At the front of a high-pressure spray lance, the nozzle's adapter has to be joined to a carbon tube. The adapter must unscrew for service.

Measure from the tube's end, forward along its axis. The tube is 22 mm outside and 20 mm inside. A 6 mm steel water pipe runs through its middle and on into the adapter. The adapter, of 316 stainless steel, has an M12 x 1 shank, 8 mm long, behind a flat shoulder of 20 mm diameter; the shoulder sits at +8 mm, and the thread stops 2 mm short of it.

The adapter seals round the 6 mm pipe with an EPDM O-ring, so water at 180 bar tries to push it off forward. The jet's recoil, taken as 82 N, pushes back. Hot water and detergent run over everything. Keep within 30 mm of diameter, so that the tip doesn't catch. 100 a year.

The water's push sets the joint: 18 N/mm² on a 6 mm circle is 510 N, more than the recoil, so the ferrule is pulled off the tube.

I bond it over the outside. Twelve millimetres of overlap on 22 mm give about 830 mm² of glue, which then carries only 0.6 MPa. The bore is 22.1 mm, for an even film, and its mouth is widened to lead the tube in.

The tube's end stops against a solid wall, 8 mm thick. This wall is tapped M12 x 1 right through, for the full length of the adapter's shank, and the water pipe passes through the same hole. Its front face seats the 20 mm shoulder.

Everything is round about one axis, so it is turned from 6061-T6 bar: 25 mm in diameter, 20 mm long, with 1.45 mm of wall over the glue. Anodising guards its outside against corrosion, but the adapter's stainless thread rubs it off, and the wet aluminium there would corrode and seize. So thread and shoulder get PFPE grease with PTFE, fresh each time the adapter is screwed in; common anti-seize grease holds mineral oil, which would swell the adapter's O-ring. Glue over the tube's cut end keeps the carbon off the aluminium.

The model, in CadQuery:

```python
"""Tip ferrule."""

import cadquery as cq

GLUE_GAP = 0.1
LANCE_D = 22
FERRULE_D = 25
FERRULE_L = 20


def turned(outside, inside):
    """A lathe piece from its outer and inner profiles, both of (diameter, z) with z rising."""
    return (
        cq.Workplane("XZ")
        .polyline([(d / 2, z) for d, z in [*outside, *reversed(inside)]])
        .close()
        .revolve(360, (0, 0), (0, 1))
    )


def tip_ferrule_profiles():
    """Bonded over the tube's end; the tip adapter screws into its wall, M12 x 1. z = 0 is the rear rim, and the tube's end lies at z = 12."""
    outside = [(FERRULE_D - 1, 0), (FERRULE_D, 0.5), (FERRULE_D, FERRULE_L - 1), (FERRULE_D - 2, FERRULE_L)]
    inside = [
        (LANCE_D + GLUE_GAP + 1, 0),
        (LANCE_D + GLUE_GAP, 0.5),
        (LANCE_D + GLUE_GAP, 12),
        (12, 12),
        (12, FERRULE_L),
    ]
    return outside, inside


result = turned(*tip_ferrule_profiles())
```
